Twelve cables, 36 mm across as a bundle, rise through the hollow turning axis of a robot and must touch neither the moving gears nor their grease. Taking the seat under the base's deck as zero and counting upward, the fixed guard between them is held there in a recess 78 mm across, with four M5 threads on a 62 mm circle, and passes a 46 mm bore with an O-ring, a fixed 48 mm bore, and from 55 mm up a 50 mm bore that turns at about 1,050 rpm. A lip seal for a 46 mm shaft runs round it from 119 to 126 mm at up to 33 rpm, and a cable gland begins at 136 mm; the yearly need is 300.

Two diameters are nearly settled: the cables need more than 36 mm inside, and the seal wants 46 outside. A 40 mm bore leaves a 3 mm wall and 2 mm of room round the bundle. Outside, 2 mm remain to the turning bore.

I turn it from C45 tube with a flange in one piece, so no weld can leak or warp. The seal's lip moves at only π × 0.046 × 33 / 60 = 0.08 m/s, so the track needs no hardening.

The tube reaches 133 mm above its seat. It passes right through the seal and ends 3 mm below the gland. The flange is 76 mm across and 4 mm thick, with four 5.5 mm holes drilled in a jig. Chamfers of 0.8 mm at the ends protect the cables when they are pulled. For the seal such a chamfer is too small: it would bring the tube's end down only to 44.4 mm, and a lip for a 46 mm shaft wants to start on 42.5 mm, or the edge can cut it. So the upper outside edge is a smooth taper from 42.5 mm at 20° to the axis; that takes 4.8 mm of the 7 mm above the seal, and leaves a flat rim 0.45 mm wide round the bore's chamfer.

The model, in CadQuery:

```python
"""Cable tube, as it stands in the robot: z counts up from the underside of the base, so the seat under the deck lies at z = 182."""

import math
import cadquery as cq

CLEAR = 5.5  # ISO 273 medium, M5
SPIGOT_PLAY = 0.04
DECK = 180
TUBE_BORE = 46
START, SEAT, END = DECK - 2, DECK + 2, 315
FLANGE, TUBE, INSIDE = 76 / 2, (TUBE_BORE - SPIGOT_PLAY) / 2, 40 / 2  # radii
EDGE = 0.8
SCREW_CIRCLE = 62
LIP_START, LIP_SLOPE = 42.5, math.tan(math.radians(20))  # smooth taper at the upper end, for the seal's lip: least diameter, slope to the axis

# half section, as points (radius, z)
profile = [
    (INSIDE + EDGE, START),
    (FLANGE - EDGE, START),
    (FLANGE, START + EDGE),
    (FLANGE, SEAT - EDGE),
    (FLANGE - EDGE, SEAT),
    (TUBE, SEAT),
    (TUBE, END - (TUBE - LIP_START / 2) / LIP_SLOPE),
    (LIP_START / 2, END),
    (INSIDE + EDGE, END),
    (INSIDE, END - EDGE),
    (INSIDE, START + EDGE),
]

result = (
    cq.Workplane("XZ")
    .polyline(profile)
    .close()
    .revolve(360, (0, 0, 0), (0, 1, 0))
    .faces("<Z")
    .workplane(origin=(0, 0, 0))
    .polarArray(SCREW_CIRCLE / 2, 45, 360, 4)
    .hole(CLEAR)
)
```
